- Covers the drive, pump and electronics at the rear of a pallet stacker. A fitter lifts it off for service; 300 a year.
- Datum: x to the rear, y from the centre line, z from the floor, in mm.
- It rests on a steel plate at z = 842, with M6 threads at x = 630, y = ±182 and ±290.
- The chassis's side plates have inner faces at y = ±420. A tail plate ends at x = 910, z = 226.
- The tiller's cowl, 252.5 wide with screw heads 3.5 proud of its sides, rises through the middle above about z = 680, leans back to x = 897 at z = 804, and stays on the truck. So do two switches, at (632, -230) and (632, -338); the first one's knob unscrews.
- Highest contents: a pump motor to z = 794 at (645, 335).
- Indoors, dry; knocks from passing people and pallets.

This cover is about 665 mm deep, with trays and a notch. A sheet stretched that far would thin at the corners, so I mould it in PP with an even 3 mm wall. PP also takes knocks without cracking easily.

A notch 262 mm wide, open at the top and front, leaves nearly 5 mm on each side of the cowl, and just over 1 mm at its screw heads. The cowl overhangs the notch's end at x = 862.5 by 35 mm, so the hood can't go straight up: the fitter draws it back about 30 mm while lifting it 70, then takes it off to the rear. Holes of 60 and 54 mm clear the switches. Sunk trays bring the wall down to the steel plate, where four 8 mm holes take screws with steel sleeves.

The flanks lean about 1.1 degrees to leave the tool and start 0.5 mm inside the side plates. The front edge leans back 3 degrees from the top, about 35 mm at the foot, so that the mould's halves close on a slope instead of rubbing. The side plates hide it.

The part in CadQuery (millimetres):

```python
"""Hood."""

import math
import cadquery as cq

SIDES = (-1, 1)
FAR = (0, 1, 0)
PLATE = 8
SIDE_Y, SIDE_T = 430, 10
INNER_Y = SIDE_Y - SIDE_T
BULK_X, BULK_TOP = 562, 830
BAY_X = BULK_X + PLATE
TAIL_Y = 330
SKIRT_TOP = 226
HEAD_PLATE_T = 12
HEAD_PLATE_TOP = BULK_TOP + HEAD_PLATE_T
COVER_T, COVER_HOLE, SLEEVE_L = 3, 8, 3.5  # steel sleeves carry the screws' force past the plastic
HOOD_X, HOOD_Z, HOOD_Y, HOOD_DRAFT = BAY_X + 2, SKIRT_TOP + 0.5, INNER_Y - 0.5, 0.019
HOOD_ROWS = {
    0: [(912, 150), (903, 480, 1000), (866, 684, 25), (779, 722, 40), (706, 892, 20), (500, 892)],
    TAIL_Y: [(912, 150), (903, 480, 1000), (869, 664, 25), (783, 712, 40), (711, 876, 20), (500, 876)],
    425: [(818, 150), (810, 480, 1000), (794, 636, 25), (748, 694, 40), (672, 864, 20), (500, 864)],
}
HOOD_TOP, HOOD_LEAN = HOOD_ROWS[0][-1][1], 3  # behind the side plates the front edge leans back from the top, so that the mould's halves shut on a slope
HOOD_PANEL, PANEL_SHIFT = [(-200, 300, 10), (-117, -150, 10), (0, -177, 400), (117, -150, 10), (200, 300, 10)], (-12, 0, 6.5)
HOOD_TRAY = [(592, 160, 10), (676, 160, 10), (676, 325, 10), (650, 382, 10), (592, 382, 10)]
HOOD_NOTCH, NOTCH_Z = (862.5, 131, 10), 677  # the cowl stands in the notch, so that the hood lifts off with cowl and tiller in place
TRAY_Z = HEAD_PLATE_TOP + SLEEVE_L
TRAY_SCREWS = [(630, s * y) for s in SIDES for y in (182, 290)]
DISCONNECT_AT, KEY_AT = (632, -230), (632, -338)
SWITCH_WAYS = [((628, DISCONNECT_AT[1]), 60), ((625, KEY_AT[1]), 54)]  # the switches stay on the chassis when the hood comes off


def winding(corners):
    return math.copysign(1, sum(a[0] * b[1] - a[1] * b[0] for a, b in zip(corners, corners[1:] + corners[:1])))


def outline(corners):
    """A sketch through corners (u, v) or (u, v, radius)."""
    points = [c[:2] for c in corners[:: int(winding(corners))]]
    sketch = cq.Sketch().polygon([*points, points[0]])
    for u, v, radius in (c for c in corners if len(c) > 2 and c[2]):
        sketch = sketch.vertices(cq.selectors.NearestToPointSelector((u, v, 0))).fillet(radius).reset()
    return sketch


def shifted(a, b, c, by):
    """Corner b of the path a, b, c, moved to the left; its radius follows."""
    p, q = ((cq.Vector(*n[:2]) - cq.Vector(*m[:2])).normalized() for m, n in ((a, b), (b, c)))
    at = cq.Vector(*b[:2]) + cq.Vector(-p.y - q.y, p.x + q.x) * (by / (1 + p.dot(q)))
    return (at.x, at.y, *[radius - by * math.copysign(1, p.cross(q).z) for radius in b[2:]])


def inset(corners, by):
    return [shifted(a, b, c, by * winding(corners)) for a, b, c in zip(corners[-1:] + corners, corners, corners[1:] + corners[:1])]


def flared(corners, z, height, lean):
    """A body that stands on the corners at z and widens upward by the lean in degrees."""
    top = outline(inset(corners, -height * math.tan(math.radians(lean))))
    return (
        cq.Workplane("XY", origin=(0, 0, z))
        .placeSketch(outline(corners), top.moved(cq.Location((0, 0, height))))
        .loft(ruled=True)
    )


def holes(points, diameter):
    """Cutters for holes through the floors of the trays."""
    return cq.Workplane("XY", origin=(0, 0, TRAY_Z + 1)).pushPoints(points).circle(diameter / 2).extrude(-(COVER_T + 2))


def seam(body, *before):
    """The body's edges that none of the bodies before had."""
    old = cq.Compound.makeCompound([e for b in before for e in b.edges().vals()])
    return body.edges().filter(lambda e: old.distance(cq.Vertex.makeVertex(*e.positionAt(0.5).toTuple())) > 0.01)


def seen(edge):
    return edge.Center().x > 510 and edge.Center().z > 160


def hood_form(wall):
    """The hood as a full body, this far inside its skin."""

    def row(y, s=1):
        at = s * max(y - wall * math.tan(math.pi / 8), 0)
        return outline(inset([(500, 150), *HOOD_ROWS[y]], wall)).moved(cq.Location((0, 0, -at)))

    middle = cq.Workplane("XZ").placeSketch(row(TAIL_Y, -1), row(0), row(TAIL_Y)).loft()

    block = (
        cq.Workplane("XZ")
        .placeSketch(outline(inset([(500, 150), *HOOD_ROWS[0][:2], (827, 900), (500, 900)], wall - 0.3)))
        .extrude(TAIL_Y, both=True)
    )
    floor = cq.Plane(origin=(853, 0, 520), xDir=FAR, normal=(1, 0, 0.11))
    dish = (
        cq.Workplane(floor)
        .placeSketch(*[outline(inset(HOOD_PANEL, -k - wall * math.sqrt(2))).moved(cq.Location((0, 0, k))) for k in (0, 70)])
        .loft(ruled=True)
    )
    rim = seam(block.cut(dish), block, dish).fillet(14 - wall)

    recess = (
        cq.Workplane("XY")
        .box(120, 560, 440)
        .translate((890, 0, 500))
        .cut(rim)
        .cut(middle.translate(PANEL_SHIFT))
    )

    part = middle
    for s in SIDES:
        cheek = cq.Workplane("XZ").placeSketch(row(TAIL_Y, s), row(max(HOOD_ROWS), s)).loft(ruled=True)
        normal = cq.Vector(0, s, HOOD_DRAFT).normalized()
        skin = cq.Plane(origin=cq.Vector(0, s * HOOD_Y, HOOD_Z) - normal * wall, xDir=(1, 0, 0), normal=normal)
        part = part.union(cheek).cut(cq.Workplane(skin).rect(2400, 2400).extrude(100))
    part = (
        part.edges()
        .filter(lambda e: seen(e) and abs(abs(e.Center().y) - TAIL_Y) < COVER_T and e.BoundingBox().ylen < 1)
        .fillet(20 - wall)
    )
    part = part.faces("<Y or >Y").edges().filter(seen).fillet(10 - wall)
    part = part.cut(recess)
    for s in SIDES:
        hollow_tray = tray([(x, s * y, r) for x, y, r in HOOD_TRAY], wall)
        part = seam(part.cut(hollow_tray), part, hollow_tray).fillet(8 - wall)
    return part


def tray(rim, wall):
    return flared(inset(rim, -wall), HEAD_PLATE_TOP + COVER_T - wall, 70, 6).faces("<Z").edges().fillet(4 + wall)


def hood_front(z):
    """The hood's front edge at this height."""
    return HOOD_X + (HOOD_TOP - z) * math.tan(math.radians(HOOD_LEAN)), z


hollow = True

part = hood_form(0)
if hollow:
    part = part.cut(hood_form(COVER_T))
part = part.intersect(
    cq.Workplane("XZ")
    .polyline([hood_front(HOOD_Z), (1000, HOOD_Z), (1000, 950), hood_front(950)])
    .close()
    .extrude(500, both=True)
)
x, y, radius = HOOD_NOTCH
part = part.cut(flared([(500, -y, radius), (x, -y, radius), (x, y, radius), (500, y, radius)], NOTCH_Z, 300, 0.6))
part = part.cut(holes(TRAY_SCREWS, COVER_HOLE))
for at, diameter in SWITCH_WAYS:
    part = part.cut(holes([at], diameter))

result = part
```
